- The soft end of a robot finger or thumb: it touches, presses and holds whatever is picked up.
- The finger ends in a flat round shoulder, 12 mm across. From it stands a tapered peg 6.8 mm long, 5.9 mm across at its root and 5.3 at its end.
- The tip may extend up to 15 mm beyond the shoulder.
- Press: up to about 15 N at the thumb, less at the fingers, straight on or from the side.
- It handles tools, cups and boxes indoors, and meets skin grease and traces of oil.
- It must not come off in use, but a worn one has to be replaceable.
- Five to a hand, all alike: 200 a year.

Grip and oil together point to nitrile rubber. With 200 a year of one shape, a simple two-part press mould pays its way, and the part is drawn so that it needs no more than that: round, with one blind hole along the mould's opening direction.

At its mouth it is 12 mm across, flush with the finger. It narrows by 0.9 mm on the radius over its 13 mm length, which gives it draft, and ends in a 4.8 mm rounding that touches small things without a sharp edge.

The hole is 7 mm deep and tapers from 6 to 5.4 mm, so it slides over the peg with a thin gap for glue. A worn tip can be cut off and a new one glued on. That depth leaves 3 mm of rubber round the peg and 6 mm in front of it, where the finger presses hardest.

The part in build123d (millimetres):

```python
"""Fingertip."""

from build123d import *

def outline(*corners, plane=Plane.XZ):
    """A closed sketch through corners (u, v); (u, v, "c", size) is chamfered, (u, v, "r", size) rounded."""
    points = []
    for k, corner in enumerate(corners):
        if corner[2:3] == ("c",):
            here = Vector(corner[:2])
            points += [here + (Vector(other[:2]) - here).normalized() * corner[3] for other in (corners[k - 1], corners[(k + 1) % len(corners)])]
        else:
            points.append(Vector(corner[:2]))
    with BuildSketch(plane, mode=Mode.PRIVATE) as sketch:
        with BuildLine():
            Polyline(*points, close=True)
        make_face()
        for corner in corners:
            if corner[2:3] == ("r",):
                fillet(sketch.vertices().sort_by_distance((*corner[:2], 0))[0], corner[3])
    return sketch.sketch


TIP_L = 13
TIP_D = 12
PEG_D = 6
PEG_L = 7

with BuildPart() as tip:
    revolve(outline((PEG_D / 2, 0), (TIP_D / 2, 0), (TIP_D / 2 - 0.9, TIP_L, "r", 4.8), (0, TIP_L), (0, PEG_L), (PEG_D / 2 - 0.3, PEG_L)), Axis.Z)

result = tip.part
```
